A robot that backs onto a charging dock needs two bare contacts at its rear, 1,200 a year in all. Each takes up to 8 A from a rounded, sprung pin that may land 25 mm to either side of the contact's centre, several times a day for years. It lies in a plastic block, in a recess 72.6 by 14.6 mm and 0.5 mm deep, with 3.4 mm holes 32 mm each side of centre through the 2.5 mm of wall behind it. The charging lead's M3 ring terminal is fixed behind one of these holes. Indoor air, and floor-cleaning damp now and then.

The surface has to stay conductive while a pin rubs on it, so it must be bare metal that neither rusts nor wears through like a thin plating. Phosphor bronze does that.

I cut it by laser from 1.5 mm sheet, 72 by 14 mm, with 1.5 mm corners. It drops into the recess with 0.3 mm all round and stands 1 mm proud, so the pin meets bronze before plastic. Tumbling takes off the burr that would scrape the pin.

Both holes are tapped M3. The screws grip the strip itself, and one carries the current through the wall to the terminal. Between their heads about 58 mm stays clear, or 29 mm each side of centre against the 25 mm asked.

Heating in the strip itself is negligible. Over 61 mm the strip has about 0.3 milliohm, which makes 0.02 W at 8 A. The spot where the pin touches makes more: a few milliohm are usual there, and 10 milliohm, from tarnish or dirt, would make 0.64 W. How warm strip and block then get is still to be measured, at 8 A on a worn, tarnished strip.

CAD program (build123d, mm):

```python
"""Contact strip."""

from functools import cache
from build123d import *

STRIP = (72, 14, 1.5)
STRIP_SCREWS = (-32, 32)


def holes(plane, spots, d, depth=None):
    with Locations(plane), Locations(*spots):
        Hole(d / 2, depth)


def block(wide, long, z0, z1, at=((0, 0),), r=0, mode=Mode.ADD):
    """Upright blocks, with rounded corners if r is given."""
    with BuildSketch(Plane.XY.offset(z0), mode=Mode.PRIVATE) as plan, Locations(*at):
        RectangleRounded(wide, long, r) if r else Rectangle(wide, long)
    extrude(plan.sketch, amount=z1 - z0, mode=mode)


@cache
def make_contact_strip():
    with BuildPart() as strip:
        block(*STRIP[:2], 0, STRIP[2], r=1.5)
        holes(Plane.XY, [(x, 0) for x in STRIP_SCREWS], 3)
    return strip.part


result = make_contact_strip()
```
